A vibrating mesh disc sprays the glass from under a window cleaning robot's water tank. Something has to hold that disc, seal it to the tank and still let it vibrate. Heights are from the glass.

- Disc: 16 mm across, 0.7 mm thick, working at 108 kHz. Its upper face belongs at z 21.1, where a 7 mm felt plug brings the water.
- Tank: flat underside at z 22, with a 7 mm feed hole. A round collar of 19 mm bore hangs from it.
- Chassis floor: z 19, with an 11 mm spray hole on the same axis.
- Two leads of 0.8 mm leave the disc's underside sideways, through a 3.2 mm gap in the collar.
- No water may pass the disc's edge to the leads.
- Tank and chassis are screwed together round it.
- 50,000 a year.

Sealing and free vibration both ask for something soft, so the holder is a silicone ring with the disc in an inner groove. The rubber stretches over the disc in assembly, and off the core in moulding.

The ring is 19 mm outside, to fill the collar, and 13 mm inside, so its lips hold only the outer 1.5 mm of the disc. The groove, from z 20.7 to 21.4, holds the disc's face 0.3 mm above its place at the felt until the tank is screwed down.

A bead on top reaches z 22.55, and the tank comes down to z 22. That squeezes 0.55 mm out of 2.85 mm of rubber above and below the disc, about a fifth. One squeeze thus seals the bead on the tank and the lips on the disc, with no screws of its own.

The groove starts that high because the lower lip gives as well. With a groove from z 20.4 to 21.1, a fifth off a lip of 1.4 mm would let the disc sink by about 0.27 mm, to z 20.8, and the felt might no longer wet it. The lower lip is therefore 1.7 mm and is squeezed to 1.37 mm, which brings the disc's face to z 21.07. That leaves the upper lip only 0.4 mm thick at the foot of the bead, which silicone still fills in the mould.

The leads leave through a 2.6 mm slot in the lower lip only. The upper lip, on the water's side, stays whole.

The part in OpenSCAD (millimetres):

```openscad
// Atomiser holder. The tank squeezes its bead, and with it both lips on the disc, by a fifth.

$fn = 96;

FLOOR_Z = 19;
TANK_SEAT = 22;
ATOMISER_D = 16;
ATOMISER_Z = 20.7;  // under the disc while the rubber is free; the squeeze lowers it by 0.33
HOLDER_D = 19;

r = HOLDER_D / 2;
groove = ATOMISER_D / 2;
top = TANK_SEAT - 0.2;
bead = TANK_SEAT + 0.55;
eps = 0.01;

// way for the leads
module lead_way(z1) {
    translate([5, -1.3, FLOOR_Z - eps])
        cube([9, 2.6, z1 - FLOOR_Z + eps]);
}

// outer wall with the upper lip and the bead
module wall() {
    rotate_extrude()
        polygon([
            [groove, FLOOR_Z], [r, FLOOR_Z], [r, top],
            [groove + 0.1, top], [groove - 0.3, bead], [6.8, bead], [6.5, top],
            [6.5, ATOMISER_Z + 0.7], [groove, ATOMISER_Z + 0.7]
        ]);
}

// lower lip, which runs into the wall
module ledge() {
    rotate_extrude()
        polygon([
            [6.5, FLOOR_Z], [groove + 0.5, FLOOR_Z],
            [groove + 0.5, ATOMISER_Z], [6.5, ATOMISER_Z]
        ]);
}

union() {
    difference() {
        wall();
        lead_way(ATOMISER_Z);
    }
    difference() {
        ledge();
        lead_way(ATOMISER_Z + eps);
    }
}
```
